People carry a wafer pod by a handle on each side. This one is for the left, seen from behind. "Out" is measured from the pod's centre plane, y from the wafer axis towards the door, heights from the conveyor rails' underside, all in mm.

- Carry 110 N upwards at the grip.
- Leave gloved fingers 24 mm of depth and 110 mm of length. The side wall is 160 out; stay within 230.
- Two bosses face outwards at 176 out: y 43, height 280, and y −3, height 109. Their M6 plastic screws have 14 mm heads with a locking ridge, and clamp 3 mm.
- The hoist flange has a lip at 47 to 49 out, y ±32, height 313, which can hold an end down. Keep to 313 at most for the hoist's jaws, above the roof at 306.5, and between its ribs: y −30 to 45 at 47 out, 10 to 95 at 150.
- Rubbing must leave no patches of charge. Washing is at 70 °C; metal and glue are barred.
- Make 50,000 a year.

The handle has to take 110 N through two bosses and leave room for a glove. I mould it in conductive PC, which spreads the charge from rubbing.

The grip's inner face is 184 mm out, about 24 mm from the wall. The grip is 42 mm wide and 20 mm thick, and swells outwards by 4 mm in the middle. A solid bar of that size would cool slowly and sink, so it is a channel, open outwards, with 18 fins that fill out the hand's grip. Channel and fins suit a mould that opens sideways.

The load acts 18 mm outside the boss faces, which are 171 mm apart in height. The couple on a screw is only 110 × 18 / 171 = 12 N. If one screw takes all the load, it bears on the 3 mm seat with 110 / (6 × 3) = 6 MPa.

A strap about 4 mm thick runs over the roof, and the flange's lip keeps its end from lifting. Its top reaches 313 mm, the most that the hoist's jaws allow.

CAD program (build123d, mm):

```python
"""Left handle."""

from functools import cache
from math import cos, pi, radians, sin, tan
from build123d import *

DRAFT = 0.7
PLATE = 3  # wall of base, flange, handles and door
RIB = 2.4
DATUM = -2  # plane of the load port pins' feet, below the rails
FLANGE_Z = DATUM + 330
HANDLE_X, GRIP_X, GRIP_W, GRIP_T, GRIP_SWELL, GRIP_FINS, CHANNEL = 164, 194, 42, 20, 4, 18, 15
GRIP_TOP, GRIP_FOOT = (43, 258), (-3, 131)  # y, z
SHOULDER_RISE, FOOT_RISE, ELBOW_W, ELBOW_R, LUG_RISE, LUG_X = 53, 46, 54, 68, 22, 176
ELBOWS = [(SHOULDER_RISE, Pos(0, *GRIP_TOP)), (FOOT_RISE, Pos(0, *GRIP_FOOT) * Rot(X=180))]
CRESCENT = (40, 22)  # half axes of the curved foot
STRAP_X, STRAP_Y, STRAP_Z, STRAP_T = 46.5, (-29, 33), FLANGE_Z - 15, 4  # the hoist's jaws need 15 under the flange
SCREW = (6, 1, 15)
HEAD_D = 14
LOCK_H = 0.2
CUT, KEEP = Mode.SUBTRACT, Mode.INTERSECT


def peg(plane, d, length, draft=DRAFT):
    """A round boss or core, d across at the plane, thinning along its normal."""
    return Solid.make_cone(d / 2, d / 2 - length * tan(radians(draft)), length, plane) if draft else Solid.make_cylinder(d / 2, length, plane)


def pad(plane, w, h, r, length, draft=DRAFT):
    """The same, as a rectangle with round corners."""
    with BuildPart() as part:
        with BuildSketch(plane):
            RectangleRounded(w, h, r)
        extrude(amount=length, taper=draft)
    return part.part


def level(x, y, z, way=1):
    return Plane((x, y, z), x_dir=(1, 0, 0), z_dir=(0, 0, way))


def ridge(length):
    """The ridge under a screw's head that locks it."""
    with BuildPart() as part:
        with BuildSketch(Plane.YZ):
            Polygon((-0.6, 0), (0.6, 0), (0, -LOCK_H), align=None)
        extrude(amount=length / 2, both=True)
    return part.part


def screw_hole(face, screw=SCREW):
    """A clearance hole, with a star of notches that the head's ridge clicks into."""
    notches = [ridge(HEAD_D - 1).rotate(Axis.Z, angle) for angle in range(0, 180, 45)]
    return (peg(level(0, 0, 0, -1), screw[0] + 0.6, PLATE + 1, 0) + notches).moved(face.location)


def quarter(rise, inset, floor):
    """A quarter round from the grip's end in to the shell."""
    out, half = GRIP_X + GRIP_T / 2 - 2 - inset, ELBOW_W / 2 - inset
    with BuildPart() as part:
        with BuildSketch(Plane.XZ):
            with BuildLine():
                Polyline((HANDLE_X, rise - inset), (HANDLE_X, floor), (out, floor + 0.6))
                RadiusArc((out, floor + 0.6), (HANDLE_X, rise - inset), inset - ELBOW_R)
            make_face()
        extrude(amount=half, both=True)
        with BuildSketch(Plane.XY.offset(-5)):
            Polygon((HANDLE_X, -half), (out, inset - GRIP_W / 2), (out, GRIP_W / 2 - inset), (HANDLE_X, half), align=None)
        extrude(amount=rise + 10, mode=KEEP)
    return part.part


def elbow_well(rise, wall):
    """The window in an elbow, at whose bottom the screw sits."""
    seat = Plane((LUG_X + PLATE * (not wall), 0, rise / 2), x_dir=(0, 1, 0), z_dir=(1, 0, 0))
    return pad(seat, 23 + 2 * wall, rise - 20 + 2 * wall, 2 + wall, 40, -DRAFT)


def elbow_hollow(rise):
    return quarter(rise, STRAP_T - 0.5, 1.5) - elbow_well(rise, 2.8)


def elbow(rise):
    out, half = GRIP_X + GRIP_T / 2 + 2, ELBOW_W / 2 + 1
    with BuildPart() as part:
        with BuildSketch(Plane.XZ):  # collar
            Polygon((HANDLE_X, -1), (GRIP_X, -1.5), (out, -1.2), (out, 1.2), (HANDLE_X, 1.8), align=None)
        extrude(amount=half, both=True)
        with BuildSketch(Plane.XY.offset(-5)) as outline:
            Polygon((HANDLE_X, -half), (out, -GRIP_W / 2 - 3), (out, GRIP_W / 2 + 3), (HANDLE_X, half), align=None)
            fillet(outline.vertices().group_by(Axis.X)[-1], 5)
        extrude(amount=10, mode=KEEP)
        add(quarter(rise, 0, 0))
        add([elbow_hollow(rise), elbow_well(rise, 0)], mode=CUT)
        add(screw_hole(Plane((LUG_X + PLATE, 0, LUG_RISE), z_dir=(1, 0, 0))), mode=CUT)
    return part.part


def grip_y(z):
    """The middle of the grip, which swings back in an S."""
    (y0, z0), (y1, z1) = GRIP_FOOT, GRIP_TOP
    t = (z - z0) / (z1 - z0)
    return y0 + (y1 - y0) * (t + (1 - cos(pi * t))) / 3


def grip_band(rows, short=0):
    """A band along the grip through rows of x and width."""
    low, high = GRIP_FOOT[1] + short, GRIP_TOP[1] - short
    heights = [low + (high - low) * k / 6 for k in range(7)]
    with BuildPart() as part:
        for x, width in rows:
            with BuildSketch(Plane.YZ.offset(x)):
                with BuildLine():
                    a, b = [Spline([(grip_y(z) + side * width / 2, z) for z in heights]) for side in (1, -1)]
                    Line(a @ 0, b @ 0)
                    Line(a @ 1, b @ 1)
                make_face()
        loft(ruled=True)
    return part.part


def grip_fin(k):
    """One of the fins that fill out the grip, which swells outward in the middle and leaves the fingers 24 behind it."""
    t = k / (GRIP_FINS + 1)
    z, swell = GRIP_FOOT[1] + t * (GRIP_TOP[1] - GRIP_FOOT[1]), GRIP_SWELL * sin(pi * t)
    half = GRIP_T / 2 + swell
    with BuildPart() as part:
        with BuildSketch(Plane.XZ):
            Polygon((0, -1.2), (half + 1, -1), (half + 1, 1), (0, 1.2), (-half - 1, 1), (-half - 1, -1), align=None)
        extrude(amount=GRIP_W, both=True)
        with BuildSketch(), Locations((swell / 2 + 0.1, 0)):
            RectangleRounded(GRIP_T + swell, GRIP_W, 8)
        extrude(amount=2, both=True, mode=KEEP)
    return part.part.moved(Pos(GRIP_X, grip_y(z), z))


@cache
def make_handle_right():
    inner, outer, top = GRIP_X - GRIP_T / 2, GRIP_X + GRIP_T / 2, GRIP_TOP[1] + SHOULDER_RISE
    with BuildPart() as strap:
        with BuildSketch(Plane.XZ):
            Polygon((STRAP_X, STRAP_Z), (STRAP_X, STRAP_Z - STRAP_T), (HANDLE_X, top - STRAP_T + 0.5), (HANDLE_X, top), align=None)
        extrude(amount=100, both=True)
        with BuildSketch():
            Polygon((STRAP_X, STRAP_Y[0]), (HANDLE_X, GRIP_TOP[0] - ELBOW_W / 2), (HANDLE_X, GRIP_TOP[0] + ELBOW_W / 2), (STRAP_X, STRAP_Y[1]), align=None)
        extrude(amount=FLANGE_Z, mode=KEEP)
    with BuildPart() as part:
        add(grip_band([(inner, CHANNEL + 5), (GRIP_X, CHANNEL + 5.8), (outer - 0.1, CHANNEL + 5)]))
        add(grip_band([(GRIP_X - RIB / 2, GRIP_W + 0.4), (GRIP_X, GRIP_W + 0.6), (GRIP_X + RIB / 2, GRIP_W + 0.4)]))
        add([grip_fin(k + 1) for k in range(GRIP_FINS)])
        add(grip_band([(inner + PLATE, CHANNEL - 0.4), (outer + GRIP_SWELL + 1, CHANNEL + 0.6)]), mode=CUT)
        add([strap.part, *[elbow(rise).moved(place) for rise, place in ELBOWS]])
        with BuildSketch(Plane.YZ.offset(HANDLE_X)), Locations((GRIP_FOOT[0], GRIP_FOOT[1] - FOOT_RISE)):  # curved foot
            Ellipse(*CRESCENT)
            with Locations((0, 2)):
                Rectangle(2 * CRESCENT[0], CRESCENT[1], align=(Align.CENTER, Align.MIN), mode=CUT)
        extrude(amount=PLATE)
    return part.part


result = make_handle_right().mirror(Plane.YZ)
```
